Fixed foot of a six-axis arm that hangs from a plate. Datum: first axis, z = 0 on the plate, millimetres.

- Plate: M16 screws at (±183, ±163); 8 mm dowels at (−158, 174) and (158, −174), their distance uncertain by 0.2.
- Reducer seated at z = 300: flange 250, pilot 199, twelve M10 on 230.
- Motor: 130 square, 190 long, flange at z = 220 and body toward the plate, 102 off axis toward +x; pilot 110, four M8 on 145.
- Turning neck above z = 338, radius 157.
- Stop pin: 28 across, 50 deep from z = 335 at (−178, 0), with an M8 stud 10 long under it; 17 kN sideways.
- Connector panel on the −x side, its back at x = −222: 196 × 176, centred at z = 108; six M5 screws at y = ±89 and z = 30, 108 and 186.
- Greased gears at z = 245 to 267: 162 across on the axis, 50 on the motor.
- Cables: 55 tube on the axis; on the motor's face at z = 220, an M8 harness post at (−80, 0) and an M8 earth screw at (21, −77).
- Loads: 5,000 N m tilting, 2,940 N m twisting.
- Lifted and turned over by its sides.
- Dusty workshop; 40 yearly.

This piece doesn't move, so weight costs no motor torque. Cast iron gives firm threads and seats, and a sand casting over one core makes the closed box with its gear chamber in one go. It is milled from both ends.

The walls are 7 mm, the top 11 and the sole 22. The motor ends 30 mm above the mounting face. The walls' corners are rounded at 100 mm, while the sole keeps nearly square corners. The M16 screws therefore stand outside the walls, where a key reaches them. A 5,000 N m moment pulls about 10 kN on the worst of them.

One dowel has a round hole. The other has a slot that points at the first, with 1 mm of room each way, so the uncertain distance can't jam it.

A 46 mm boss backs the stop pin. The long sides have four M12 threads for lifting brackets and two grease ports. The window behind the connector panel is 160 × 140 mm.

The part in CadQuery (millimetres):

```python
"""Base."""

import math
import cadquery as cq

PITCH = {5: 0.8, 8: 1.25, 10: 1.5, 12: 1.75}
CLEAR = {16: 17.5}
LEAD = 0.5  # lead-in of seats and spigots
DOWEL_SLIDE, DOWEL_PLAY = 1, 0.02  # a dowel that only clocks a piece stands in a slot: its room each way along it, and across it
DRAFT = 1.5
STOCK = 2.5


def ring(pcd, count, first=0.0):
    """Places round a bolt circle."""
    return polar(pcd, [first + k * 360 / count for k in range(count)])


def polar(pcd, angles):
    return [(pcd / 2 * math.cos(math.radians(a)), pcd / 2 * math.sin(math.radians(a))) for a in angles]


def grid(xs, ys):
    return [(x, y) for x in xs for y in ys]


def both(v):
    return (-v, v)


# The J1 motor
MOTOR_PILOT, MOTOR_PCD, MOTOR_M = 110, 145, 8
MOTOR_ENGAGED = 13
PILOT_H = 3

# The J1 reducer and its spur stage
CASE_PCD, CASE_M, CASE_ENGAGED = 230, 10, 16.5
CASE = ring(CASE_PCD, 12, 15)
BODY, DEPTH = 199, 26
TUBE = 55
SEAL = (72, 8)
MODULE, PINION, WHEEL = 2, 23, 79
FLOOR, BACK = 58, 80
CENTRES = MODULE * (PINION + WHEEL) / 2
CHAMBER = MODULE * (WHEEL + 2) + 6
POCKET = MODULE * (PINION + 2) + 3
MOTOR_SCREWS = [(CENTRES + x, y) for x, y in ring(MOTOR_PCD, 4, 45)]
POST_HOLES = polar(160, (-75, 180))
POST_M = 8
POST_STUD = 10
PLUG_M = 10
J1_SEAT = 300

STOP_AT = (-178, 0)
STOP_PIN = 28
STOP_SOCKET = 50
STOP_BOSS = 46
MARK_D = 4  # at an axis's zero the notches on its two sides are in line
BASE_L, BASE_W, BASE_R, BASE_H, BASE_WALL, BASE_DECK = 400, 360, 100, 335, 7, 11
SOLE_L, SOLE_W, SOLE_R, SOLE_T = 410, 370, 20, 22
BASE_SCREWS = grid(both(183), both(163))
BASE_DOWELS = grid(both(158), both(174))
DOWEL_D = 8
BASE_PIVOT, BASE_SLOT = BASE_DOWELS[1:3]  # the mount plate's two dowels: one in a round hole, one in a slot
BASE_WELL = 258  # round the J1 reducer's flange
BASE_GREASE, GREASE_WAY = {-1: 268, 1: 250}, (9, 100)  # side and height of J1's inlet and outlet; their drilling
BASE_LIFTS, BASE_LIFT_Z, BASE_LIFT_M = both(60), 290, 12  # on both sides, for the brackets by which the hung arm is lifted and turned
PANEL_X = -222
PANEL_W = 196
PANEL_H = 176
PANEL_Z = 108
WINDOW_W, WINDOW_H = 160, 140
PANEL_SCREWS = grid(both(89), (-78, 0, 78))
BASE_PARTING = SOLE_T - 3
NECK_R = 157


def lean(height, angle=DRAFT):
    return abs(height) * math.tan(math.radians(angle))


def thread_depth(m, engaged):
    """Depth of a blind thread for a screw that goes in by engaged."""
    return engaged + 3 * PITCH[m]


def holes(z, spots, d, depth):
    """Upright drillings from z, downward (upward if depth is negative)."""
    return cq.Workplane(origin=(0, 0, z)).pushPoints(spots).circle(d / 2).extrude(-depth)


def drilling(spot, into, d, depth):
    return cq.Solid.makeCylinder(d / 2, depth, cq.Vector(spot), cq.Vector(into))


def revolved(profile, at=(0, 0, 0)):
    """A solid of revolution about z, from (radius, z) corners."""
    return cq.Workplane("XZ").polyline(profile).close().revolve(360, (0, 0, 0), (0, 1, 0)).translate(at)


def seat(d, depth, at):
    """A round seat with a lead-in."""
    return revolved([(0, 0), (d / 2 + LEAD, 0), (d / 2, -LEAD), (d / 2, -depth), (0, -depth)], at)


def pod(w, h, r, levels, at=(0, 0)):
    """A ruled loft of a rounded rectangle through (z, inset) levels."""
    rims = [
        cq.Sketch().rect(w - 2 * inset, h - 2 * inset).vertices().fillet(r - inset).moved(cq.Location(cq.Vector(at[0], at[1], z)))
        for z, inset in levels
    ]
    return cq.Workplane().placeSketch(*rims).loft(ruled=True)


def boss(spot, into, d, depth):
    """A drafted round boss that widens from its face at spot."""
    return cq.Solid.makeCone(d / 2, d / 2 + lean(depth, 3), depth, cq.Vector(spot), cq.Vector(into))


def gear_boss():
    """The metal that the casting has round the spur stage, with stock on the motor's face."""
    hub, bolts, back = CHAMBER / 2 + 10, CASE_PCD / 2 + CASE_M + 2, -BACK - STOCK
    drum = revolved([(0, back), (hub, back), (max(hub + 2, BODY / 2 + 7), -DEPTH - 10), (bolts, -2.9 * CASE_M), (bolts + 1, 0), (0, 0)])
    r = MOTOR_M + 4
    width = MOTOR_PCD / math.sqrt(2) + 2 * r
    pad = pod(width, width, r, [(back, 0), (-FLOOR, -0.6)], (CENTRES, 0)).edges(">Z").fillet(5)
    pocket = revolved([(0, -FLOOR - 2), (POCKET / 2 + 9, -FLOOR - 2), (POCKET / 2 + 8, -DEPTH + 6), (0, -DEPTH + 6)], (CENTRES, 0, 0))
    return drum.union(pad).union(pocket).translate((0, 0, J1_SEAT))


def base_skin():
    body = pod(BASE_L, BASE_W, BASE_R, [(SOLE_T, 0), (BASE_H, lean(BASE_H - SOLE_T, 1.1))]).edges(">Z").fillet(10)
    low = lean(BASE_PARTING)
    foot = pod(SOLE_L, SOLE_W, SOLE_R, [(0, low), (BASE_PARTING, 0), (SOLE_T, 0.5)])
    top = PANEL_Z + PANEL_H / 2 + 6
    nose = (
        pod(80, PANEL_W + 12, 8, [(0, low - 4), (BASE_PARTING, -4), (top, lean(top - BASE_PARTING, 1.1) - 4)], (PANEL_X + 38.5, 0))
        .edges(">Z")
        .fillet(4)
    )
    return body.union(foot).union(nose).union(boss((*STOP_AT, BASE_H), (0, 0, -1), STOP_BOSS, BASE_H - top + 10))


def base_side(way, x, z, out=0):
    """A place on one of the base's long sides, or off it by out."""
    return (x, way * (BASE_W / 2 - lean(z - SOLE_T, 1.1) + out), z)


BASE_PORTS = [(way, 0, z) for way, z in BASE_GREASE.items()]
BASE_LIFT_HOLES = [(way, x, BASE_LIFT_Z) for way, x in grid(both(1), BASE_LIFTS)]


def base_room():
    top = BASE_H - BASE_DECK
    room = (
        pod(BASE_L, BASE_W, BASE_R, [(-STOCK, BASE_WALL), (top, BASE_WALL + lean(top - SOLE_T, 1.1))])
        .edges(">Z")
        .fillet(8)
    )
    well = revolved([(0, -10), (BASE_WELL / 2, -10), (BASE_WELL / 2 + 9, -4), (BASE_WELL / 2 + 10, 40), (0, 40)], (0, 0, J1_SEAT))
    depth = STOP_SOCKET + POST_STUD + 10
    room = room.cut(gear_boss()).cut(well).cut(boss((*STOP_AT, BASE_H - depth), (0, 0, 1), STOP_BOSS - 4, depth - 2))
    for way, x, z in BASE_PORTS:
        room = room.cut(boss(base_side(way, x, z, -4), (0, -way, 0), 20, 85))
    for way, x, z in BASE_LIFT_HOLES:
        room = room.cut(boss(base_side(way, x, z, -28), (0, way, 0), 26, 24))
    return room


base = base_skin().cut(base_room())
base = base.cut(cq.Workplane(origin=(PANEL_X - 5, 0, BASE_H / 2)).box(10, 2 * BASE_W, BASE_H + 2))
base = base.cut(holes(BASE_H, [(0, 0)], BASE_WELL, BASE_H - J1_SEAT))

# Seats and threads for the reducer, its seal and its motor
motor_z = J1_SEAT - BACK
base = (
    base.cut(cq.Workplane(origin=(30, 0, motor_z - 2.5)).box(280, 220, 5))
    .cut(seat(BODY, DEPTH + 0.5, (0, 0, J1_SEAT)))
    .cut(holes(J1_SEAT, [(0, 0)], CHAMBER, FLOOR))
    .cut(seat(*SEAL, (0, 0, J1_SEAT - FLOOR)))
    .cut(holes(J1_SEAT, [(0, 0)], TUBE + 4, BACK + STOCK))
    .cut(holes(J1_SEAT, CASE, CASE_M, thread_depth(CASE_M, CASE_ENGAGED)))
    .cut(holes(motor_z, [(CENTRES, 0)], MOTOR_PILOT, -(PILOT_H + 1)))
    .cut(holes(motor_z, [(CENTRES, 0)], POCKET, -(BACK - DEPTH - 0.5)))
    .cut(holes(motor_z, MOTOR_SCREWS, MOTOR_M, -thread_depth(MOTOR_M, MOTOR_ENGAGED)))
    .cut(holes(motor_z, POST_HOLES, POST_M, -thread_depth(POST_M, POST_STUD)))
)

# Screws and dowels of the sole
slot_d = DOWEL_D + DOWEL_PLAY
slot_angle = math.degrees(math.atan2(BASE_SLOT[1] - BASE_PIVOT[1], BASE_SLOT[0] - BASE_PIVOT[0]))
base = (
    base.cut(holes(SOLE_T, BASE_SCREWS, CLEAR[16], SOLE_T))
    .cut(holes(SOLE_T, [spot for spot in BASE_DOWELS if spot != BASE_SLOT], DOWEL_D, SOLE_T))
    .cut(cq.Workplane().center(*BASE_SLOT).slot2D(2 * DOWEL_SLIDE + slot_d, slot_d, slot_angle).extrude(SOLE_T))
)

# Socket of the stop's pin
base = base.cut(seat(STOP_PIN, STOP_SOCKET, (*STOP_AT, BASE_H)))
base = base.cut(holes(BASE_H - STOP_SOCKET, [STOP_AT], POST_M, thread_depth(POST_M, POST_STUD)))

for way, x, z in BASE_PORTS:
    base = base.cut(drilling(base_side(way, x, z, 1), (0, -way, 0), *GREASE_WAY))
    base = base.cut(drilling(base_side(way, x, z, 1), (0, -way, 0), PLUG_M, 13))
for way, x, z in BASE_LIFT_HOLES:
    base = base.cut(drilling(base_side(way, x, z, 1), (0, -way, 0), BASE_LIFT_M, thread_depth(BASE_LIFT_M, 17)))

# Zero mark
base = base.cut(holes(BASE_H, [(0, -NECK_R - 3)], MARK_D, 1.5))

# Panel window and screws
window = (
    cq.Workplane("YZ", origin=(PANEL_X - STOCK, 0, PANEL_Z))
    .placeSketch(cq.Sketch().rect(WINDOW_W, WINDOW_H).vertices().fillet(12))
    .extrude(50)
)
panel_threads = (
    cq.Workplane("YZ", origin=(PANEL_X, 0, PANEL_Z))
    .pushPoints(PANEL_SCREWS)
    .circle(5 / 2)
    .extrude(thread_depth(5, 9))
)
base = base.cut(window).cut(panel_threads)

result = base
```
